Two sensors in a mobile robot need the same small stand, so make one part that serves both.

Heights are from the top of the floor plate, and the sensor's axis is the centre. Both sensors sit on a level face at height 64 and have M3 threads at corners of a 30 mm square. One is a camera of 120 g that looks down through its seat with a lens 22 mm across. The other is a scanner of 200 g with a 56 mm square base.

Under the camera, a glass pane 74 mm square lies on the floor plate and must stay clear. Frame plates stand at ±70 mm to left and right. The floor plate can be tapped for M4 screws, and these must be reachable from above.

The robot brakes at 2 m/s² and crosses small steps. Dry indoor air; 600 a year.

A hat-shaped strip gives a level seat with open ends for cables. It is laser-cut from 2 mm DC01 and bent four times, with no welding, then zinc plated.

The pane sets the legs: 80 mm over their outsides leaves 76 inside, 1 mm clear of the glass on each side. The feet turn outward to 128 mm overall, which fits between the frame plates and puts the four screws in the open, at ±56 mm across and ±18 lengthwise. Feet turned inward would lie on the pane.

The strip is 56 mm wide, so the scanner's base is carried over its full depth. The sensors weigh 200 g at most, so 2 mm sheet is ample.

One hole pattern serves both: a 25 mm hole passes the 22 mm lens with 1.5 mm all round, and four 3.4 mm holes match the 30 mm square. The feet are bent first, while the strip still lies flat enough for the tool to reach them.

The model, in CadQuery:

```python
"""Sensor bridge."""

import cadquery as cq

SIDES = (1, -1)  # left, right
CLEAR = {3: 3.4, 4: 4.5, 5: 5.5, 6: 6.6, 8: 9, 10: 11}  # ISO 273 clearance holes


def corners_of(length, width, centre=(0, 0)):
    return [(centre[0] + a * length / 2, centre[1] + b * width / 2) for a, b in ((1, 1), (-1, 1), (-1, -1), (1, -1))]


GROUND_CLEARANCE = 25
BASE_T = 5
FLOOR = GROUND_CLEARANCE + BASE_T
THIN = 2
BRIDGE_TOP, BRIDGE_SPAN, BRIDGE_FEET, BRIDGE_W = 94, 80, 128, 56
BRIDGE_SCREWS = corners_of(36, 112)
LENS_HOLE, SENSOR_SCREWS = 25, corners_of(30, 30)

HEIGHT = BRIDGE_TOP - FLOOR
OUTER, INNER = BRIDGE_SPAN / 2, BRIDGE_SPAN / 2 - THIN

BRIDGE_OUTLINE = [(way * y, z) for way in SIDES for y, z in [(OUTER, HEIGHT), (OUTER, THIN),
                                                            (BRIDGE_FEET / 2, THIN), (BRIDGE_FEET / 2, 0),
                                                            (INNER, 0), (INNER, HEIGHT - THIN)][::way]]


def bends(*corners):
    """A test for the edges across the strip at these corners, on both sides."""
    return lambda e: (round(abs(e.Center().y), 3), round(e.Center().z, 3)) in corners


bridge = (
    cq.Workplane("YZ")
    .polyline(BRIDGE_OUTLINE)
    .close()
    .extrude(BRIDGE_W / 2, both=True)
    # inside and outside of the bends
    .edges("|X").filter(bends((OUTER, THIN), (INNER, HEIGHT - THIN))).fillet(THIN)
    .edges("|X").filter(bends((INNER, 0), (OUTER, HEIGHT))).fillet(2 * THIN)
)

bridge = bridge.copyWorkplane(cq.Workplane("XY", origin=(0, 0, HEIGHT))).hole(LENS_HOLE)
for size, points in ((3, SENSOR_SCREWS), (4, BRIDGE_SCREWS)):
    bridge = bridge.pushPoints(points).hole(CLEAR[size])

result = bridge
```
